On top of a hollow bogie beam stand two upright 15 mm lever plates, 42 mm apart, that a hydraulic cylinder pushes and pulls. We need the piece that passes their load into the beam. Taking the beam's pivot as datum, its top face is 168 mm up and is only 10 mm sheet; the side walls, 10 and 20 mm thick, come up flush on either side of it and are 165 mm apart inside. The levers' feet run from 60 mm behind the pivot to 190 mm ahead. The cylinder pin is 400 mm up, and the cylinder pushes there with 65 kN or pulls with 44 kN, almost level. All joints are welded. Make 120 a year.

The levers stand between the walls, over thin sheet. The cylinder's push on its high pin tips them, so one end of their feet presses down while the other lifts.

With a 25 mm pad the pin stands 207 mm above the feet, and the moment is 65 × 0.207 = 13.5 kN·m. That puts about 40 kN on one end of each lever, whose middle is 54 mm inside the wall. Over half the foot length the pad sees about 167 MPa. The 10 mm sheet alone would see more than six times that and yield.

The pad is laser cut from S355. At 175 mm wide it laps each wall by 5 mm, so the load goes straight down into them. At 270 mm long it leaves 10 mm beyond the levers at each end for their welds. Its corners have a 6 mm radius.

The part in CadQuery (millimetres):

```python
"""Lever pad. x runs ahead from the beam's pivot, y = 0 is midway between the side walls, and z = 0 is the beam's top face, 168 mm above the pivot."""

import cadquery as cq

BOGIE_IN = 465
BOGIE_OUT = 660
BOGIE_PLATE = 20
BOGIE_SHEET = 10
BOGIE_WIDTH = BOGIE_OUT - BOGIE_PLATE - BOGIE_IN - BOGIE_SHEET
LEVER_PAD_X, LEVER_PAD = (-70, 200), 25  # carries the levers across to the walls of the beam

pad = (
    cq.Workplane("XY")
    .center(sum(LEVER_PAD_X) / 2, 0)
    .rect(LEVER_PAD_X[1] - LEVER_PAD_X[0], BOGIE_WIDTH + BOGIE_SHEET)
    .extrude(LEVER_PAD)
    .edges("|Z")
    .fillet(6)
)

result = pad
```
